The rear shell of an EEG headbox, on a stand. Datum: centre of its outer rear face.
- Front shell: 244 x 200 mm outside, corner radius 24, 2.5 mm walls. It meets this part 16 mm in front of the datum and has M3 threads at (±104, ±86) for M3 x 8 screws from behind.
- Amplifier board 170 x 104: M3 screws at (±79, ±46), underside 10 mm in front of the datum.
- Steel bracket on the rear face: four M4 screws at (±30, ±18).
- Round GX12 panel socket at (70, -76).
- Somebody may lean on the box's top edge with 50 N.
- Liquid from a wiping cloth should not run in at the joint.
- 100 a year, no moulds.

At 100 a year without moulds, I print the shell in resin, which gives a smooth face for paint. Walls are 2.5 mm and the outer edges have a 7 mm radius.

Resin is too brittle for screws that are undone again, so the board and bracket bosses are bored for brass bushes that are glued in. For the bracket they are 5.1 mm holes, 6.8 deep, in 11 mm bosses. A 50 N push, 100 mm above the middle, pulls two of them with about 70 N each, or 0.7 MPa on the glue.

A lip stands 2.5 mm up inside the front shell with 0.3 mm of play, so a wet cloth meets a step and not an open slit. Just below the joint the wall is thicker, to carry the lip.

The closing screws run in 10 mm posts that reach the joint. Their heads sit deep inside, with 2.5 mm of post left to clamp.

The part in build123d (millimetres):

```python
"""Headbox back. The origin is the centre of the closed box's front face, 42 mm in front of the datum, so the outer rear face lies at z = -42.
Seen from the front, x points right, y up and z towards the viewer."""

from build123d import *

CLEAR = {2: 2.4, 3: 3.4, 4: 4.5, 5: 5.5, 6: 6.6, 8: 9, 10: 11}
BOSS_D = 8
SOCKET_D = 12
HEADBOX, HEADBOX_R, HEADBOX_DEPTH, HEADBOX_SPLIT, HEADBOX_WALL, HEADBOX_EDGE_R = (244, 200), 24, 42, 26, 2.5, 7
BRACKET_SCREWS = (30, 18)
HEADBOX_SCREWS, HEAD_SOCKET_AT, INSERT_HOLE = (104, 86), (70, -76), (4.1, 7)
AMPLIFIER_Z = -32
AMPLIFIER_SCREWS = (79, 46)
Z = Vector(0, 0, 1)
UP = (Align.CENTER, Align.CENTER, Align.MIN)
CUT = Mode.SUBTRACT


def facing(point, way, x=None):
    return Plane(point, x_dir=x, z_dir=way).location


def corners(x, y, *z, about=(0, 0)):
    return [(about[0] + i * x, about[1] + j * y, *z) for i in (-1, 1) for j in (-1, 1)]


def level(points, z):
    return [(x, y, z) for x, y in points]


def boss(d, points, way, length, mode=Mode.ADD):
    with Locations(*[facing(p, way) for p in points]):
        Cylinder(d / 2, length, align=UP, mode=mode)


def hole(d, points, way, depth):
    boss(d, points, way, depth, CUT)


def slab(size, r, z0, z1, at=(0, 0), mode=Mode.ADD):
    with BuildSketch(Plane.XY.offset(z0)) as shape:
        with Locations(at):
            RectangleRounded(*size[:2], r)
    extrude(shape.sketch, z1 - z0, mode=mode)


def top_edges(part):
    return part.edges().group_by(Axis.Z)[-1]


def bottom_edges(part):
    return part.edges().group_by(Axis.Z)[0]


def headbox_body(inset, z0=None, z1=None):
    with BuildPart() as body:
        slab([s - 2 * inset for s in HEADBOX], HEADBOX_R - inset, inset - HEADBOX_DEPTH, -inset)
        fillet(top_edges(body) + bottom_edges(body), HEADBOX_EDGE_R - inset)
        if z0:
            split(bisect_by=Plane.XY.offset(z0), keep=Keep.TOP)
        if z1:
            split(bisect_by=Plane.XY.offset(z1), keep=Keep.BOTTOM)
    return body.part


floor, closing = -HEADBOX_DEPTH, corners(*HEADBOX_SCREWS)
with BuildPart() as back:
    add(headbox_body(0, z1=-HEADBOX_SPLIT))
    slab([s - 2 * HEADBOX_WALL - 0.6 for s in HEADBOX], HEADBOX_R - HEADBOX_WALL - 0.3, -HEADBOX_SPLIT, 2.5 - HEADBOX_SPLIT)  # lip
    add(headbox_body(HEADBOX_WALL, z1=-HEADBOX_SPLIT - 2), mode=CUT)
    slab([s - 4 * HEADBOX_WALL for s in HEADBOX], HEADBOX_R - 2 * HEADBOX_WALL, -HEADBOX_SPLIT - 2, 0, mode=CUT)
    boss(BOSS_D + 2, level(closing, floor + 1), Z, HEADBOX_DEPTH - HEADBOX_SPLIT - 1)
    hole(CLEAR[3], level(closing, floor), Z, HEADBOX_DEPTH)
    hole(6.4, level(closing, floor), Z, HEADBOX_DEPTH - HEADBOX_SPLIT - 2.5)
    boss(BOSS_D, corners(*AMPLIFIER_SCREWS, floor + 1), Z, AMPLIFIER_Z - floor - 1)
    hole(INSERT_HOLE[0], corners(*AMPLIFIER_SCREWS, AMPLIFIER_Z), -Z, INSERT_HOLE[1])
    boss(BOSS_D + 3, corners(*BRACKET_SCREWS, floor + 1), Z, 7)
    hole(5.1, corners(*BRACKET_SCREWS, floor), Z, 6.8)
    hole(SOCKET_D + 0.4, level([HEAD_SOCKET_AT], floor), Z, HEADBOX_WALL)

result = back.part
```
